An optical module slides into a sheet-metal shell on a circuit board, and this part closes the shell from below and latches the module. From the mouth (y), centre line (x) and board top (z): the module's underside rests at z = 0.5 and can lift 0.45, and its post, a triangle with its tip away from the mouth, 2.65 wide, 2.6 long and 0.65 deep, stops with its front face at y = 2.5; the shell's walls have outer faces at x = ±7.25, wings fill y = 0 to 8 beyond x = ±3, clasps 2 wide stand 0.3 proud at y = 11 and 27 from z = 2.2 to 3.67, and legs with shoulders 1.8 wide go down at y = 11.575 and 21.575 on the left, 16.575 and 26.575 on the right. The latch must hold 90 N, free the post with at most 4 N, and may sink until a sill at y = 2.4, z = -0.7 stops it; the board is cut away under it between x = ±5.1, back to y = 12.3; 200,000 a year, 0 to 55 °C.

The latch is a spring and the floor is a sheet, so one piece of hard nickel silver strip, 0.25 mm, does both. It comes from a progressive die, then is tumbled and nickel plated.

The tongue is rooted at y = 13.5, 9 mm wide there and 5 mm between the wings. It rises 6° toward the mouth, so the catch stands 0.5 mm over the floor and follows a lifted module. A lip bent down at the front lets the post ride over it. The post drops into a triangular window, 3.6 mm wide at its catching edge.

To free the post the catch sinks 0.52 + 0.65 = 1.17 mm, which takes about 3 N. On the sill the root sees about 480 MPa, below the 585 MPa yield. Under 90 N the two 0.7 mm strips beside the window carry 257 MPa.

Laps rise outside both walls to z = 4.5. Their windows snap over the clasps with 0.1 mm of play, and 2.8 mm openings let the legs through.

The part in CadQuery (millimetres):

```python
"""Cage floor. Snaps over both walls of the cage, and carries the tongue that catches the module's post."""

from math import cos, radians, sin
import cadquery as cq

CAGE_W = 14
CAGE_L = 48.8
CAGE_T = 0.25
CAGE_R = 0.25
STANDOFF = 0.25
WALL_X = (CAGE_W + CAGE_T) / 2
REAR_Y = CAGE_L - CAGE_T / 2
WING_L = 8
FLOOR_L, LAP_Y, LAP_TOP, LAP_X = 34, (WING_L + 0.2, 30), 4.5, WALL_X + CAGE_T  # behind them the floor laps over both walls
SIDE_LEGS = {side: [REAR_Y - last - 10 * i for i in range(4)] for side, last in ((-1, 7.1), (1, 2.1))}  # SFP+ host pattern
LEG_ROOM = 2.8
LAP_WINDOW_X, LAP_WINDOW_Z = 6.4, 1.6
CLASP_Y, CLASP_Z, CLASP_W, CLASP_L, CLASP_RISE = (11, 27), 2.2, 2, 1.5, 12  # lanced from the walls, they lock the floor's laps
CLASP_PLAY = 0.1  # in the laps' windows
TONGUE_W, TONGUE_ROOT_W, TONGUE_L, TONGUE_GAP = 5, 9, 13.5, 0.5
RAMP_Y, RAMP_L, RAMP_ANGLE, LIP_L, LIP_ANGLE = 7.2, 5.9, 6, 1.5, 30  # the catch stands 0.5 over the floor, and follows a lifted module
CATCH_Y, CATCH_W, CATCH_L = 2.25, 3.6, 3.8  # takes the SFP post of 2.65 x 2.6 x 0.65, which comes to 2.5 behind the mouth


def polar(r, angle):
    return cq.Vector(r * cos(radians(angle)), r * sin(radians(angle)))


def bend(corner):
    """Selects the tongue's cross edge at a corner of its (y, z) section."""
    return cq.selectors.NearestToPointSelector((0, corner.x, corner.y))


ROOF_X = CAGE_W / 2 - CAGE_R
FLOOR_X = LAP_X - CAGE_T / 2 - CAGE_R
FLOOR_Z = STANDOFF + CAGE_T / 2
CATCH = [(-CATCH_W / 2, CATCH_Y), (CATCH_W / 2, CATCH_Y), (0, CATCH_Y + CATCH_L)]
FLOOR_SIDE = [(TONGUE_W / 2, RAMP_Y + 0.2), (TONGUE_W / 2, LAP_Y[0]), (TONGUE_ROOT_W / 2, LAP_Y[0] + 0.6),
              (TONGUE_ROOT_W / 2, TONGUE_L), (TONGUE_ROOT_W / 2 + TONGUE_GAP, TONGUE_L),
              (TONGUE_ROOT_W / 2 + TONGUE_GAP, LAP_Y[0]), (FLOOR_X, LAP_Y[0]), (FLOOR_X, LAP_Y[1]), (ROOF_X, LAP_Y[1]), (ROOF_X, FLOOR_L)]
LAP_WINDOWS = [(side * (LAP_WINDOW_X + CAGE_W) / 2, y) for side, legs in SIDE_LEGS.items() for y in legs if y < LAP_Y[1]]
CLASP_RISE_Z = CLASP_L * cos(radians(CLASP_RISE))

t, r, w = CAGE_T, CAGE_R, TONGUE_W / 2

# tongue: bent sheet, from its middle line and the mitre at each of its corners
root = cq.Vector(RAMP_Y, FLOOR_Z)
crest = root - polar(RAMP_L, -RAMP_ANGLE)
middle = [root + cq.Vector(0.2, 0), root, crest, crest - polar(LIP_L, LIP_ANGLE)]
mitres = [
    polar(t / 2, 90),
    polar(t / 2 / cos(radians(RAMP_ANGLE / 2)), 90 - RAMP_ANGLE / 2),
    polar(t / 2 / cos(radians((RAMP_ANGLE + LIP_ANGLE) / 2)), 90 + (LIP_ANGLE - RAMP_ANGLE) / 2),
    polar(t / 2, 90 + LIP_ANGLE),
]
top = [p + m for p, m in zip(middle, mitres)]
bottom = [p - m for p, m in zip(middle, mitres)]
tongue = (
    cq.Workplane("YZ")
    .polyline(top + bottom[::-1])
    .close()
    .extrude(w, both=True)
)
tongue = tongue.edges(bend(top[1]) + bend(bottom[2])).fillet(r)
tongue = tongue.edges(bend(bottom[1]) + bend(top[2])).fillet(r + t)

catch = (
    cq.Workplane("XY", origin=(0, 0, FLOOR_Z))
    .polyline(CATCH)
    .close()
    .extrude(t, both=True)
    .edges("|Z")
    .fillet(0.15)
    .rotate((0, RAMP_Y, FLOOR_Z), (1, RAMP_Y, FLOOR_Z), -RAMP_ANGLE)
)
tongue = tongue.cut(catch)

# floor panel, slotted on both sides of the tongue's root
panel = (
    cq.Workplane("XY", origin=(0, 0, STANDOFF))
    .polyline(FLOOR_SIDE + [(-x, y) for x, y in reversed(FLOOR_SIDE)])
    .close()
    .extrude(t)
)
panel = (
    panel.edges("|Z")
    .edges(cq.selectors.BoxSelector((-TONGUE_ROOT_W / 2 - 0.1, LAP_Y[0] - 0.1, 0), (TONGUE_ROOT_W / 2 + 0.1, LAP_Y[0] + 0.7, 1)))
    .fillet(0.5)
)
panel = (
    panel.edges("|Z")
    .edges(cq.selectors.BoxSelector((-FLOOR_X, TONGUE_L - 0.05, 0), (FLOOR_X, TONGUE_L + 0.05, 1)))
    .fillet(0.2)
)

lap = (
    cq.Workplane("XZ", origin=(0, LAP_Y[0], 0))
    .moveTo(ROOF_X, STANDOFF)
    .lineTo(FLOOR_X, STANDOFF)
    .tangentArcPoint((r + t, r + t))
    .lineTo(LAP_X + t / 2, LAP_TOP)
    .lineTo(LAP_X - t / 2, LAP_TOP)
    .lineTo(LAP_X - t / 2, STANDOFF + t + r)
    .tangentArcPoint((-r, -r))
    .lineTo(ROOF_X, STANDOFF + t)
    .close()
    .extrude(LAP_Y[0] - LAP_Y[1])
)

leg_windows = (  # the legs pass here
    cq.Workplane("XY")
    .pushPoints(LAP_WINDOWS)
    .box(CAGE_W - LAP_WINDOW_X, LEG_ROOM, LAP_WINDOW_Z, centered=(True, True, False))
)
clasp_windows = (
    cq.Workplane("XY", origin=(0, 0, CLASP_Z))
    .pushPoints([(0, y) for y in CLASP_Y])
    .box(2 * CAGE_W, CLASP_W + CLASP_PLAY, CLASP_RISE_Z + CLASP_PLAY, centered=(True, True, False))
)

result = (
    panel.union(tongue)
    .union(lap)
    .union(lap.mirror("YZ"))
    .cut(leg_windows)
    .cut(clasp_windows)
)
```
